A robot brake needs a small bolt that a spring pushes up when the current fails.

- Datum: the mouth of its guide, z = 0. The guide is an 8 mm blind bore, 8 mm deep, in cast aluminium, with a 0.5 mm chamfer at its mouth.
- A thin star spins above it between z = 1.0 and 2.5 mm. Its arm tips pass 1.85 mm from the bolt's axis.
- Held down, the bolt must let the arms pass. Raised by 2.5 mm, it must block them.
- A 2 mm plunger of 3 g, in the larger joints 4 g, holds it down, with its tip at z = 4.5 mm. A circuit board lies at z = 8 mm.
- Spring: 4.6 mm outside, 10.5 mm free, 0.59 N/mm. It should press 0.5 N or more raised and 2.3 N at most held down.
- Bolt and plunger must rise from z = 1.0 to 2.5 mm in 3.4 ms; in the larger joints the star leaves them 3.9 ms.
- An arm strikes with up to 250 N.
- Yearly: 360.

The bolt needs two diameters: a wide part that blocks and a thin stem that lets the arms by. I turn it from 42CrMo4, then harden and grind the wide part, because the star's thin edges strike it.

The stem is 2.5 mm, 0.6 mm clear of the arm tips. The wide part is 7.92 mm, a free fit in the guide. Held down, it ends at z = 0.5 mm, under the star. Raised, it reaches 3.0 mm, past the star's top, with 4.7 mm still guided between the chamfers. A 250 N blow then presses on the aluminium with about 46 MPa at the mouth.

A 5 mm bore, 7 mm deep, holds the spring and lightens the bolt to 2.3 g. The spring gives 2.1 N down and 0.6 N up. Without friction and air the rise takes 3.1 ms; a solid bolt would need just over 3.4 ms and be late. With the 4 g plunger it takes 3.4 ms of the 3.9 ms.

The guide is blind, and past a plain round bolt air would reach the growing room under it only through a gap of 0.04 mm all round. The suction would climb to about 0.8 N and stretch the rise with the 3 g plunger to about 3.5 ms, 0.1 ms too long. So the wide part has a flat 0.5 mm deep along its whole length, which opens about 1.5 mm² to the air. At its fastest, 0.9 m/s, the bolt draws air through there at about 30 m/s. That costs less than 0.1 N, and the rise takes about 3.2 ms, which leaves 0.2 ms for friction. Should the flat face the load, the mouth bears about 90 MPa, which the cast aluminium still stands.

CAD program (CadQuery, mm):

```python
"""Catch pin."""

import cadquery as cq

FINE_LEAD_IN = 0.3
CATCH_D = 8
CATCH_DEPTH = 8
CATCH_STEM = 2.5
CATCH_TOP = 4.5
CATCH_PLAY, CATCH_BORE = 0.08, 5
CATCH_FLAT = 0.5  # lets air into the blind guide under the rising pin


def catch_profile(stock=0):
    """Drawn held down by the solenoid. At full speed a gap of the star is open for 3.4 ms or more, in which the spring must lift the wide part through the star's whole thickness.
    Stock stands on that part until it is hardened and ground."""
    r, bore, foot = (CATCH_D - CATCH_PLAY) / 2 + stock, CATCH_BORE / 2, -CATCH_DEPTH
    return [(0, -1), (bore, -1), (bore, foot), (r, foot), (r, 0.5), (CATCH_STEM / 2, 0.5), (CATCH_STEM / 2, CATCH_TOP), (0, CATCH_TOP)]


profile = catch_profile()

part = (
    cq.Workplane("XZ")
    .polyline(profile)
    .close()
    .revolve(360, (0, 0, 0), (0, 1, 0))
    .faces(">Z")
    .edges()
    .chamfer(FINE_LEAD_IN)
    .faces("<Z")
    .edges(cq.selectors.RadiusNthSelector(-1))
    .chamfer(FINE_LEAD_IN)
)

# The flat runs along the whole wide part and passes clear of the stem
flat = cq.Workplane("XY").box(CATCH_D, 2 * CATCH_D, 3 * CATCH_DEPTH).translate(
    (CATCH_FLAT - (CATCH_D - CATCH_PLAY) / 2 - CATCH_D / 2, 0, 0)
)

result = part.cut(flat)
```
